Design the housing of a lamp that sits on the corner of a drone's side rail and lights upward and downward. 300 a year.

Datum: the rail's upper face at its outer edge, midway along the lamp; x along the edge. The rail is 1.9 thick. Screws (M3) come up from below through 3.2 holes at x ±11, 5.85 in from the edge.

Each direction has one LED board, 47 × 9 × 1, whose emitters stand 2 above it, and a cover plate, 49 × 11 × 0.38, flush with the outside. Each board gives off up to 6.8 W. Its lead leaves through a 5 mm bush behind its middle and goes on inward over the rail. A temperature sensor, 2.4 × 2.4 × 8, must sit inside.

The lamp is what meets a wall first when the drone hits corner first: up to 870 N, pushing inward. It is cooled by the rotors' draught and by the rail.

Two boards bring 13.6 W, and the housing has to carry it to the rail and the air. So it is aluminium, milled from 6061 and anodised; 300 a year don't repay a casting tool.

The block is 55 × 14 × 17. Top and bottom each have a recess 3 deep: 1 for the board and 2 for the emitters, which end flush. A ledge round it takes the cover.

From behind, three pockets hollow the block, leaving 1.1 at the front and 0.9 behind each board. The leads drop into the middle pocket, and the sensor goes into a side one.

Between the pockets stand two ribs, 6.5 wide, each ahead of a lug with an M3 thread 4.5 deep. The ribs end 0.15 from the rail's edge, so in a hard bump they back up the screws. On 2 × 6.5 × 1.9 of contact, 870 N makes 35 MPa. The lugs lie flat on the rail and pass heat to it.

The lower edges at the two ends are chamfered by 2.4, which still leaves a rim of 0.45 beside the cover's recess.

CAD program (build123d, mm):

```python
"""Corner lamp. One row of emitters looks up, one down.

The origin is on the lamp's outer face, level with the rail's upper face; y points inward, and the rail's edge is at y = 14.15.
"""

import math
from build123d import *

SIDES = (1, -1)
DOWN = (Align.CENTER, Align.CENTER, Align.MAX)
STRIP = (47, 9, 1)
STRIP_R = 1.6
LEAD_HOLE_D = 5
LAMP_COVER, LAMP_COVER_R, LAMP_RECESS, LAMP_FIT = (49, 11, 0.38), 1.6, 3, 0.15
LUG_W, LUG_T, LUG_X, LUG_REACH, LUG_HOLE, POCKET_R = 6.5, 4.5, 11, 9.5, 6, 3.3
CORNER_LAMP, CORNER_LAMP_CHAMFER = (55, 14, 17), 2.4
CORNER_LAMP_POCKET = (52.6, 9.2, 1.1)


def sin(a):
    return math.sin(math.radians(a))


def cos(a):
    return math.cos(math.radians(a))


def symmetric(half):
    """A whole outline from its half at positive x."""
    return [*half, *[(-p[0], *p[1:]) for p in reversed(half)]]


def outline(corners):
    """A face from corners (x, y) or (x, y, radius)."""
    ends = []
    for before, at, after in zip([corners[-1], *corners], corners, [*corners[1:], corners[0]]):
        p = Vector(at[:2])
        a, b = (Vector(before[:2]) - p).normalized(), (Vector(after[:2]) - p).normalized()
        r, half = at[2] if len(at) > 2 else 0, a.get_angle(b) / 2
        reach = r * cos(half) / sin(half)
        ends.append((p + a * reach, p + (a + b).normalized() * (r / sin(half) - r), p + b * reach) if r else (p,))
    edges = []
    for this, following in zip(ends, [*ends[1:], ends[0]]):
        if len(this) == 3:
            edges.append(Edge.make_three_point_arc(*this))
        edges.append(Edge.make_line(this[-1], following[0]))
    face = Face(Wire(edges))
    return face if face.normal_at().Z > 0 else -face


def block(x, y, z):
    """A box between two values on each axis."""
    low, high = [min(v) for v in (x, y, z)], [max(v) for v in (x, y, z)]
    return Solid.make_box(*(b - a for a, b in zip(low, high)), Plane(low))


def rod(a, b, d):
    """A cylinder from a to b."""
    way = Vector(b) - Vector(a)
    return Solid.make_cylinder(d / 2, way.length, Plane(a, z_dir=way))


def span(width, middle=0):
    return middle - width / 2, middle + width / 2


CORNER_LAMP_FACES = [Pos(0, CORNER_LAMP[1] / 2, s * CORNER_LAMP[2] / 2) * Rot(90 - s * 90, 0, 0) for s in SIDES]
CORNER_LAMP_SCREWS = [(s * LUG_X, CORNER_LAMP[1] + LUG_HOLE) for s in SIDES]


def lamp_recess():
    """Room for an LED strip, its cover and its wires, below z = 0."""
    with BuildPart() as part:
        for size, radius, depth in ((LAMP_COVER, LAMP_COVER_R, LAMP_COVER[2]), (STRIP, STRIP_R, LAMP_RECESS)):
            with BuildSketch():
                RectangleRounded(size[0] + 2 * LAMP_FIT, size[1] + 2 * LAMP_FIT, radius + LAMP_FIT)
            extrude(amount=-depth)
        Cylinder(LEAD_HOLE_D / 2, LAMP_RECESS + 5, align=DOWN)
    return part.part


def lug_windows(length, height):
    """The three pockets beside and between a lamp's lugs: (x, width, height)."""
    inner, outer = LUG_X - LUG_W / 2, LUG_X + LUG_W / 2
    return [(0, 2 * inner, height), *[(s * (outer + length / 2) / 2, length / 2 - outer, height) for s in SIDES]]


def corner_lamp_outline():
    x, z, c = CORNER_LAMP[0] / 2, CORNER_LAMP[2] / 2, CORNER_LAMP_CHAMFER
    return outline(symmetric([(x, z, 1), (x, c - z), (x - c, -z)]))


depth = CORNER_LAMP[1]
back = Plane.XZ.offset(-depth)
with BuildPart() as part:
    with BuildSketch(back):
        add(corner_lamp_outline())
    extrude(amount=depth)
    with BuildSketch(back):
        for x, width, height in lug_windows(*CORNER_LAMP_POCKET[:2]):
            with Locations((x, 0)):
                RectangleRounded(width, height, POCKET_R)
    extrude(amount=depth - CORNER_LAMP_POCKET[2], mode=Mode.SUBTRACT)
    for x, y in CORNER_LAMP_SCREWS:
        add(block(span(LUG_W, x), (depth, depth + LUG_REACH), (0, LUG_T)))
        add(rod((x, y, 0), (x, y, LUG_T), 3), mode=Mode.SUBTRACT)  # M3
    with Locations(*CORNER_LAMP_FACES):
        add(lamp_recess(), mode=Mode.SUBTRACT)

result = part.part
```
